The fitter sets the pitch of a prosthetic ankle by changing how far a strut reaches down from the ankle block to a bumper. That strut is your part.

The datum is a flat pad under the block, with an M8 × 1 thread 15 mm deep above it. A thin nut, 4 mm high and 13 mm across flats, will lock the strut against the pad. Below is a cap with a spherical dish of 10 mm radius, 16.5 mm wide at the mouth. The dish's centre must move from 10.2 to 3.2 mm below the pad, and the cap tilts by 18° over that range.

The push at heel strike is 3.2 kN, up to 25° off the thread's axis with the strut run right in, falling evenly to 7° with it run right out. The fitter has a 13 mm spanner and little room; the foot gets wet. 1,000 a year.

Seven millimetres of travel is seven turns of the M8 × 1 thread. The post is turned and threaded from stainless 420 bar, its hexagon milled, then hardened and tempered tough. Its ball is polished to run in the dish.

The lower end is a ball face of 10 mm radius, 15.5 mm across. The ball's centre lies 6.3 mm above that edge, within the thread's relief neck. A slanting push through the centre therefore hardly bends the neck, which is 6.6 mm thick and sees 3,200 / 34 = 94 MPa. At the pad, bending brings the thread to about 220 MPa at either end of the travel: the sideways push is 1,350 N at 3.2 mm below the pad, or 390 N at 10.2 mm. Halfway is worst, with about 280 MPa: the push is 16° off the axis there, which makes 880 N sideways at 6.7 mm. A 1 mm flange and a 13 mm hexagon, 4.5 mm high, both stay inside the ball's sphere, so they can't jam in the dish when it tilts.

Run right in, hexagon and pad are 4 mm apart, just the nut's height. Run right out, the 23 mm length above the ball's edge still leaves about 6 mm of thread in the block.

The model, in OpenSCAD:

```openscad
// Heel post, thread upward. z = 0 is the ball's edge, 16.5 mm below the pad when the post is run right out.
// POST_FOOT_Z and POST_TOP_Z are its ends in that position, counted from a level 16 mm above the pad.

$fn = 96;

POST_D = 8;
POST_PITCH = 1;
POST_FOOT_Z = -32.5;
POST_TOP_Z = -9.5;
POST_FLANGE_D = 15.5;
POST_FLANGE_T = 1;
POST_AF = 13;
POST_HEX_H = 4.5;
POST_NECK_D = 6.6;
POST_NECK_L = 1.5;
BALL_R = 10;
BALL_UP = sqrt(pow(BALL_R, 2) - pow(POST_FLANGE_D / 2, 2));
POST_L = POST_TOP_Z - POST_FOOT_Z;
POST_HEX_TOP = POST_FLANGE_T + POST_HEX_H;

module profile() {
    chamfer = 0.7 * POST_PITCH;
    steps = 24;
    ball_angle = asin(POST_FLANGE_D / 2 / BALL_R);
    ball = [for (i = [0 : steps - 1]) let (a = ball_angle * i / steps)
        [BALL_R * sin(a), BALL_UP - BALL_R * cos(a)]];
    polygon(concat(ball, [
        [POST_FLANGE_D / 2, 0],
        [POST_FLANGE_D / 2, POST_HEX_TOP - (POST_FLANGE_D - POST_AF) / 2],
        [POST_AF / 2, POST_HEX_TOP],
        [POST_NECK_D / 2, POST_HEX_TOP],
        [POST_NECK_D / 2, POST_HEX_TOP + POST_NECK_L],
        [POST_D / 2, POST_HEX_TOP + POST_NECK_L],
        [POST_D / 2, POST_L - chamfer],
        [POST_D / 2 - chamfer, POST_L],
        [0, POST_L]
    ]));
}

module post() {
    difference() {
        rotate_extrude() profile();
        translate([0, 0, POST_FLANGE_T])
            linear_extrude(POST_HEX_H + 1)
                difference() {
                    circle(POST_FLANGE_D);
                    circle(POST_AF / 2 / cos(30), $fn = 6);
                }
    }
}

post();
```
